A tendon beam in a prosthetic hand has two aluminium plates, 1.5 mm thick and 3.4 mm apart, with 3 mm holes. Four equal cross pieces are wanted that join them and keep that distance. Two carry a brass sheave each, with a 4 mm bore and 3 mm width, which must turn freely under up to 280 N. The other two stand 7.25 mm from a sheave's axis and stop a slack 0.8 mm tendon from climbing out over the 10 mm rim. Nothing may stand out beyond the plates. Water can reach them; 400 a year.

One turned pin can be axle, spacer and guard at once. In 303 stainless it runs well against brass and doesn't rust.

The middle is 3.9 mm across and 3.4 mm long. Its shoulders set the distance between the plates and leave the sheave 0.4 mm of side play and 0.1 mm on its bore. The bearing pressure is 280 / (3.9 × 3) = 24 MPa.

As a guard, the same middle stands 7.25 - 5 - 1.95 = 0.3 mm off the sheave's rim, too narrow for a 0.8 mm tendon.

The ends are 3.05 mm, a press fit in the 3 mm holes, with small chamfers to start them. Each sees 140 N, or 19 MPa in shear. The full length of 6.4 mm ends flush with the plates, and the pin is the same both ways round.

The part in CadQuery (millimetres):

```python
"""Sheave axle."""

import cadquery as cq

PIN_D = 3
RUN = 0.1  # play of a running or bonded fit
LEAD_IN = 0.3
BEAM_T = 1.5
BEAM_GAP = 3.4
AXLE_D = 4

AXLE_L, AXLE_END_D = BEAM_GAP + 2 * BEAM_T, PIN_D + 0.05

result = (
    cq.Workplane("XY")
    .circle(AXLE_END_D / 2)
    .extrude(AXLE_L / 2, both=True)
    .faces("<Z or >Z")
    .chamfer(LEAD_IN)
    # collar about the middle plane
    .union(cq.Workplane("XY").circle((AXLE_D - RUN) / 2).extrude(BEAM_GAP / 2, both=True))
)
```
